The overview camera of a robot sits in a tilting ball, 38 mm in outer radius with a 2 mm wall. One side of the ball is cut off square to the tilt axis, 16 mm from its centre, so that the motor can be fitted and the leads connected; this part closes it. The camera goes in from outside, and the edge of its seat inside the ball lies 2 mm behind the opening. The tilt motor, 20 mm across and on the axis, reaches 19 mm from the centre toward the opening, and its leads need room behind it. A small motor tilts the ball, so mass counts. It stands in sun and rain, gets hosed and meets door frames. The ball is opened only for repair. Quantity: 120 a year.

Carrying on the sphere gives the leads the most room and leaves no edge to catch on a door frame. The cap is a 2 mm shell of 38 mm radius, 22 mm deep. Its inside is 36 mm from the centre, 17 mm beyond the motor's end.

A lip on the rim centres it. It enters the ball by 1.5 mm and is 64.1 mm across, 0.4 mm under the opening, which leaves a gap for glue. The glue also keeps water out, and no screws add mass. Behind the rim the lip tapers into the shell, so it has a firm root. Its open middle, 58.5 mm wide, clears the motor, which stands 3 mm out of the ball.

Black PA12, printed from powder, takes knocks and needs no mould for 120 pieces a year. The lip's undercut makes no difference to a printer.

The model, in CadQuery:

```python
"""Ball cap."""

import math
import cadquery as cq

BALL_R = 38
BALL_WALL = 2
BALL_SPLIT = -16


def section(*corners):
    """Half the section of a turned piece. A corner is (diameter, z)."""
    return cq.Workplane("XZ").polyline([(d / 2, z) for d, z in corners]).close()


def ball_shell():
    """z runs along the tilt axis."""
    return cq.Workplane("XY").sphere(BALL_R).cut(cq.Workplane("XY").sphere(BALL_R - BALL_WALL))


rim = math.sqrt((BALL_R - BALL_WALL) ** 2 - BALL_SPLIT**2)
below = cq.Workplane("XY").workplane(offset=BALL_SPLIT).rect(2 * BALL_R, 2 * BALL_R).extrude(-BALL_R)
lip = section(
    (2 * rim - 6, BALL_SPLIT - 3),
    (2 * rim - 1, BALL_SPLIT - 3),
    (2 * rim + 0.4, BALL_SPLIT),
    (2 * rim - 0.4, BALL_SPLIT),
    (2 * rim - 0.4, BALL_SPLIT + 1.5),
    (2 * rim - 6, BALL_SPLIT + 1.5),
).revolve(360, (0, 0, 0), (0, 1, 0))
cap = ball_shell().intersect(below).union(lip)

result = cap
```
